Inside a robot's wrist joint, a loose bundle of wires 2.8 mm thick comes up through the middle of a circuit board and twists by a full turn each way. This piece fits a hole in that board, 9.5 mm across with two flats 8.7 mm apart in a board 1.6 mm thick, and must hold the bundle on the axis as far above the board as it can, so that the plugs feel no twist and the wires have length to twist in. The lid's inside is 21 mm above the board; the wires are threaded with their contacts on but without plug housings, and 10,500 pieces a year are fitted by hand.

Two jobs pull apart here: the wires must pass the board freely, yet be held well above it. So the piece is a loose ring with a finger. The ring's bore is 6.4 mm, wide enough to thread the contacts through. The finger leans in from the ring's edge until its face is 1.5 mm from the axis, beside the bundle, and has a notch for a cable tie 13 mm above the board. Its end stays about 5 mm under the lid.

It snaps in by hand. Barbs stand out 0.35 mm under the board, and a 2.4 mm slit lets the ring close as they pass. The flats stop it from turning with the wires.

Barbs and head are 1.8 mm apart, because a 1.6 mm board, at the usual 10% tolerance, may be 1.76 mm thick. With a gap of just 1.6 mm, the barbs couldn't spring out on any board over that. A thinner board only leaves the piece a little loose.

PA6 is tough enough for the snap and for the tie's pull. It is injection moulded with one slide, and the bore and slit have 1.5° of draft.

The model, in CadQuery:

```python
"""Small strain relief. Z points up along the wires from the board's underside; the board's top is at BOARD_T."""

import math
import cadquery as cq

DRAFT = 1.5
bundle, grip = 2.8, 13
BOARD_T = 1.6

hole, flats, play = 9.5, 8.7, 0.04
head, high_head = 11.5, 1.5
barb, nose = 0.35, 1.6
slack = 0.2  # for boards up to 10% too thick
bore, slit = 6.4, 2.4
thick, wide = 2.4, 4
notch, notch_l = 0.6, 3
tip = 1.2

top, tie = BOARD_T + high_head, BOARD_T + grip
front = bundle / 2 + 0.1
back, low, high = front + thick, tie - notch_l / 2, tie + notch_l / 2


def bore_outline(plane, grow=0):
    """Outline of the bore and its slit, grown outwards."""
    r, x = bore / 2 + grow, slit / 2 + grow
    y, end = -math.sqrt(r**2 - x**2), -head - grow
    return plane.moveTo(x, y).threePointArc((0, r), (-x, y)).lineTo(-x, end).lineTo(x, end).close()


def relief_bore():
    """The strain relief's bore, with the slit that lets the ring close as it snaps in."""
    depth = top + nose
    room = bore_outline(cq.Workplane("XY", origin=(0, 0, top)))
    room = bore_outline(room.workplane(offset=-depth), depth * math.tan(math.radians(DRAFT)))
    return room.loft(combine=False)


# Barbed plug with two flats
relief = (
    cq.Workplane("XZ")
    .polyline([
        (0, -nose), (hole / 2 - 0.4, -nose), (hole / 2 + barb, -slack - 0.3), (hole / 2 + barb, -slack),
        (hole / 2 - play, -slack), (hole / 2 - play, BOARD_T), (0, BOARD_T),
    ])
    .close()
    .revolve(360, (0, 0), (0, 1))
    .intersect(cq.Workplane("XY").box(head, flats - 2 * play, 4 * nose))
)

# Head
relief = relief.union(cq.Workplane("XY", origin=(0, 0, BOARD_T)).circle(head / 2).extrude(high_head))

# Finger, notched for the cable tie
root = bore / 2 + 0.1
finger = (
    cq.Workplane("YZ")
    .polyline([
        (root, top), (root + 2, top), (back, low - tip), (back, low), (back - notch, low), (back - notch, high), (back, high),
        (back, high + tip), (front + notch, high + tip), (front, high), (front, low),
    ])
    .close()
    .extrude(wide / 2, both=True)
)

result = relief.union(finger).cut(relief_bore())
```
